- Carries the parking castor under a machine's tail, and slides up out of the way for work.
- Datum: lower end of the fixed guide, a square sleeve 42 mm inside and 184 mm long.
- Down, the leg's foot is 205 mm below the datum; up, it is level with it. The foot is welded to a 110 × 140 mm plate.
- A spring plunger with a 12 mm pin enters from the right, 104 mm above the datum, and locks both positions.
- A 10 mm cross pin must keep the leg from dropping out. Its 13 mm hexagon head and its nut rest on the sleeve's top edge.
- Loads at the wheel: 1,400 N up and 420 N horizontally at the ground, 406 mm below the datum. The wheel trails by 45 mm.
- Slurry and hosing. 300 a year.

A square leg cannot turn in its sleeve, so its holes always face the plunger. I take 40 × 40 × 2.5 mm tube in S235, which leaves 1 mm a side for paint and grit.

The length follows from the travel: 205 mm below the sleeve, 184 inside it and 31 above for the stop pin make 420. The two plunger holes lie 104 and 309 mm from the foot, in the right wall only, and are 12.5 mm wide for the 12 mm pin. The stop pin's 10.2 mm hole goes through both walls at 395.5 mm. That is 6.5 mm above the sleeve, half the hexagon's width.

At the sleeve's mouth the bending is 420 × 0.406 + 1,400 × 0.045 = 234 N m, or 57 MPa. The plunger presses on one wall with 1,400 / (12 × 2.5) = 47 MPa. The tube is sawn square, bevelled at its foot, drilled in a jig, welded to its plate, ground flush there and powder coated.

The foot has a 2 mm bevel all round the outside, filled with weld and ground flush with the tube, so that the leg locks in its upper position. A 3 mm fillet there would meet the sleeve, which is only 1 mm off the tube, and stop the leg 2 mm short, while the plunger has 0.25 mm of play a side. With the leg down, the bending at the foot is 420 × 0.201 + 1,400 × 0.045 = 147 N m, or 43 MPa in the 2 mm of weld.

Water and slurry come in at the open top. Without a drain they would stand up to 98 mm deep, as far as the lower plunger hole. An 8 mm hole in the rear wall, 8 mm above the foot, lets out all but the last 4 mm. With the leg up the sleeve covers this hole and water only seeps out, so the leg is hosed out when it is down.

CAD program (OpenSCAD, mm):

```openscad
// Castor leg.
//
// Origin in the middle of its foot, z up. The sleeve's lower end, the brief's datum, lies at z = 205 with the leg down and at z = 0 with it up.

$fn = 96;
eps = 0.1;

PLATE = 6;
TUBE = 30;
PIN_HOLE = 0.2;
REAR_CROSS_Z = 575;
HALF = TUBE / 2;
CASTOR_H = 195;
LEG = 40;
LEG_WALL = 2.5;
LEG_R = 5;
LEG_L = 420;
LEG_TRAVEL = 205;
LEG_FOOT_Z = CASTOR_H + PLATE;
LEG_SLEEVE_Z = [LEG_FOOT_Z + LEG_TRAVEL, REAR_CROSS_Z + HALF];
LEG_PIN_Z = 510;
LEG_STOP_Z = LEG_SLEEVE_Z[1] + 6.5;
LEG_BEVEL = 2;  // bevel for a flush weld round the foot
LEG_DRAIN = [8, 8];  // drain: diameter, height above the foot

RIGHT = 0;  // turn about z from +x
BACK = 90;

module rounded_square(w, r) {
    offset(r = r) square(w - 2 * r, center = true);
}

// The leg's outside, bevelled round the foot.
module outside() {
    c = LEG / 2 - LEG_R;
    hull()
        for (x = [-c, c], y = [-c, c])
            translate([x, y, 0]) {
                cylinder(r1 = LEG_R - LEG_BEVEL, r2 = LEG_R, h = LEG_BEVEL);
                translate([0, 0, LEG_BEVEL]) cylinder(r = LEG_R, h = LEG_L - LEG_BEVEL);
            }
}

// A hole through the wall that faces `way`, or through both.
module bore(d, z, way, both = false) {
    reach = LEG / 2 + 1;
    translate([0, 0, z])
        rotate([0, 0, way])
            rotate([0, 90, 0])
                translate([0, 0, both ? -reach : 0])
                    cylinder(d = d, h = both ? 2 * reach : reach);
}

difference() {
    outside();
    translate([0, 0, -eps])
        linear_extrude(LEG_L + 2 * eps)
            rounded_square(LEG - 2 * LEG_WALL, LEG_R - LEG_WALL);
    bore(12.5, LEG_PIN_Z - LEG_FOOT_Z, RIGHT);
    bore(12.5, LEG_PIN_Z - LEG_FOOT_Z - LEG_TRAVEL, RIGHT);
    bore(10 + PIN_HOLE, LEG_STOP_Z - LEG_FOOT_Z, RIGHT, both = true);
    bore(LEG_DRAIN[0], LEG_DRAIN[1], BACK);
}
```
